A robot's slewing stop is a steel slider between two rubber pads, lying in an open trough. We need the piece that keeps them down when the slider is struck.

Take the slewing axis as datum. The trough is 176 mm long across the machine and runs from 162 to 212 mm behind the axis. Flat iron surrounds it, flush with its top, back to 232 mm. Six M8 threads lie there in a row, 222 mm behind the axis, at 30 mm pitch. The slider's upright dog reaches back to 178 mm and travels 32 mm each way. The turret's lug sweeps past at up to 178 mm radius, just above the trough. Both must stay clear.

The blow is 25 kN, 46 mm above the middle of the pads. It tips the slider, whose trailing end lifts with about 18 kN. Make 300 a year.

A flat plate of the high-strength steel S690QL does this. The plate is 12 mm thick, laser-cut to 184 × 51 mm and drilled for six M8 screws. This steel is hard on drills, so they should be cobalt ones.

The front edge lies 181 mm behind the axis, 3 mm clear of both dog and lug. That still covers the rear 31 mm of the trough, along its full length.

The plate is held only behind the trough, so it works as a lever about its back edge. With 18 kN in the middle of the covered strip, 25.5 mm from the screw row, the bending is 460 N m. The slider lifts at one end, so the whole length does not share this. Spreading at 45 degrees, the load reaches 2 × 25.5 = 51 mm of the screw row, with two holes in it. That section is (51 − 2 × 9) × 12² / 6 = 792 mm³, which gives about 580 MPa. S235 yields at 235 and would stay bent; S690QL yields at 690 and holds. Prying raises the screw load to 18 × 35.5 / 10 = 64 kN, or 32 kN on each of the two nearest screws. They are therefore class 12.9, with a proof load of 35.5 kN.

The 45 degrees are a rule of thumb and the screws have little to spare, so a full-speed test must confirm these figures.

The part in OpenSCAD (millimetres):

```openscad
// Stop keeper.

$fn = 96;

eps = 0.01;

CLEAR_8 = 9;
BOX_BACK = 232;
KEEPER = [-92, 92, 181, BOX_BACK, 4];  // x0, x1, y0, y1, corner radius
KEEPER_THICK = 12;  // S690QL: at this thickness S235 would stay bent
KEEPER_HOLES = [for (x = [-75:30:75]) [x, BOX_BACK - 10]];


module oblong(x0, x1, y0, y1, radius) {
    offset(r = radius)
        translate([x0 + radius, y0 + radius])
            square([x1 - x0 - 2 * radius, y1 - y0 - 2 * radius]);
}


module drill(points, d, depth) {
    for (p = points)
        translate([p[0], p[1], -eps])
            cylinder(d = d, h = depth + 2 * eps);
}


module keeper() {
    difference() {
        linear_extrude(KEEPER_THICK)
            oblong(KEEPER[0], KEEPER[1], KEEPER[2], KEEPER[3], KEEPER[4]);
        drill(KEEPER_HOLES, CLEAR_8, KEEPER_THICK);
    }
}

keeper();
```
